Four landing legs hang from the drone's two booms, and each needs a part that joins leg to boom: 120 a year.

Take the boom's axis as datum, 390 mm above the ground. The boom is a 45 mm round aluminium tube with a 4.1 mm hole in its side, level with the axis, to set station and angle. The leg is a flat-oval 6061-T6 tube, 40 mm long fore and aft, 20 mm wide and 1.5 mm in the wall. Its top end is 28 mm below the axis, and an M4 bolt crosses it sideways at 60 mm below. The joint to the boom is permanent; the leg must come off on the pad.

In a hard landing the leg has to give first. It yields sideways at about 245 Nm. Rain and salt air are normal.

What matters is the order of failure, so I compare the socket with the leg. A spigot inside the leg, 36.7 x 16.7 mm and 44 mm long, leaves 0.15 mm of play all round. The leg yields just below its tip, 310 mm above the ground, at a side force of 245 / 0.31 = 790 N. At the spigot's root this makes 280 Nm, or about 202 MPa; where the spigot is drilled out, about 224 MPa. Even if it carried the whole moment at the bolt's cross hole, it would see about 260 MPa there. All stay under the 276 MPa yield of 6061-T6.

The same order sets the ring's thickness. A 51 mm ring would fail it: the stem brings about 290 Nm into it, and beside the stem about a quarter of that, 70 Nm, bends a 2.8 mm wall. Even with the boom's 1.5 mm wall bonded to it, this makes about 520 MPa, so ring and boom would yield at roughly half the leg's load. So the ring is 64 mm outside, with a 9.3 mm wall. The stem spans less of this larger ring, so I allow a third of the moment beside it, 95 Nm. This makes about 165 MPa, and still under 200 MPa with the wall's curvature, without the boom's help. It adds about 120 g to each socket.

The thicker ring puts the spigot's root 36 mm below the axis. I ask the leg's designer to cut 8 mm off the leg's top, so that it ends there and not at 28 mm; its foot and its bolt hole stay where they are. An uncut leg would stop 8 mm low, and its bolt wouldn't go in. The pin hole goes right through the ring's wall and takes a 14 mm pin, which reaches 3 mm into the boom; an 8 mm pin would end short of it.

Two 11 mm holes from below save mass and stop 10 mm short of the root. A 4.5 mm cross hole takes the leg's bolt.

The ring is 40 mm long and 64 mm outside. Its 45.4 mm bore leaves a 0.2 mm bond line, and a reamed 4 mm hole holds the locating pin. The whole is milled from one block, with 5.2 mm radii between ring and stem. Paint protects it outside the bond and fit faces.

CAD program (FreeCAD, mm):

```python
"""Leg socket. Its spigot and ring are stronger than the leg, which bends first in a hard landing."""

import math

import FreeCAD as App
import Part
from FreeCAD import Vector

GLUE = 0.1
SLIDING_GLUE = 0.2
LEAD_IN = 1
BOOM_D = 45
PIN_D = 4
LEG_L = 40
LEG_W = 20
LEG_WALL = 1.5
LEG_DROP = 36
LEG_BOLT = 60
LEG_RING_D, LEG_SPIGOT, LEG_PLAY = 64, 44, 0.15
CLEAR = {3: 3.4, 4: 4.5, 5: 5.5, 6: 6.6, 8: 8.5}
CORNER_R = 5.2
LEFT = Vector(1, 0, 0)
AFT = Vector(0, 1, 0)
AHEAD = Vector(0, -1, 0)
UP = Vector(0, 0, 1)


def hole(at, along, d, depth):
    return Part.makeCylinder(d / 2, depth, Vector(*at), along)


def lead_ins(d, *mouths):
    """The chamfers of a bore, at each (point, way into the bore)."""
    return [Part.makeCone(d / 2 + LEAD_IN, d / 2 - LEAD_IN, 2 * LEAD_IN, Vector(*at), along) for at, along in mouths]


def leg_section(inset, z, height):
    long, wide = LEG_L - 2 * inset, LEG_W - 2 * inset
    box = Part.makeBox(wide, long, height, Vector(-wide / 2, -long / 2, z))
    upright = [e for e in box.Edges if e.BoundBox.ZLength > height / 2]
    return box.makeFillet(LEG_W / 2 - GLUE - inset, upright)


LEG_SOCKET_HOLES = [hole((-LEG_W / 2, 0, -LEG_BOLT), LEFT, CLEAR[4], LEG_W + 2),
                    hole((-LEG_RING_D / 2, 0, 0), LEFT, PIN_D, 12),  # right through the ring's wall
                    *[hole((0, side * 9.5, -LEG_DROP - LEG_SPIGOT), UP, 11, LEG_SPIGOT - 10) for side in (1, -1)]]


def leg_socket_blank():
    """A ring round the boom, with a stem as wide as the leg."""
    y = -LEG_L / 2
    ring_r = LEG_RING_D / 2
    # centre of the fillet between the stem and the ring
    x = LEG_W / 2 + CORNER_R
    z = -math.sqrt((ring_r + CORNER_R) ** 2 - x ** 2)
    to_ring = Vector(-x, 0, -z).normalize()
    to_corner = (to_ring + Vector(-1, 0, 0)).normalize()
    on_ring = Vector(x, y, z) + to_ring * CORNER_R
    middle = Vector(x, y, z) + to_corner * CORNER_R
    on_stem = Vector(LEG_W / 2, y, z)
    foot = Vector(LEG_W / 2, y, -LEG_DROP)

    def opposite(p):
        return Vector(-p.x, p.y, p.z)

    outline = Part.Wire([
        Part.LineSegment(opposite(foot), foot).toShape(),
        Part.LineSegment(foot, on_stem).toShape(),
        Part.Arc(on_stem, middle, on_ring).toShape(),
        Part.Arc(on_ring, Vector(0, y, ring_r), opposite(on_ring)).toShape(),
        Part.Arc(opposite(on_ring), opposite(middle), opposite(on_stem)).toShape(),
        Part.LineSegment(opposite(on_stem), opposite(foot)).toShape(),
    ])
    blank = Part.Face(outline).extrude(Vector(0, LEG_L, 0))
    return blank.cut(Part.makeCylinder(BOOM_D / 2 + SLIDING_GLUE, LEG_L + 2, Vector(0, y - 1, 0), AFT))


bottom = -LEG_DROP - LEG_SPIGOT
spigot = leg_section(LEG_WALL + LEG_PLAY, bottom, LEG_SPIGOT)
spigot = spigot.makeChamfer(LEAD_IN, [e for e in spigot.Edges if abs(e.CenterOfMass.z - bottom) < 0.001])

socket = leg_socket_blank().fuse(spigot).removeSplitter()
for tool in [*lead_ins(BOOM_D + 2 * SLIDING_GLUE, ((0, -LEG_L / 2, 0), AFT), ((0, LEG_L / 2, 0), AHEAD)), *LEG_SOCKET_HOLES]:
    socket = socket.cut(tool)

result = socket
Part.show(result)
```
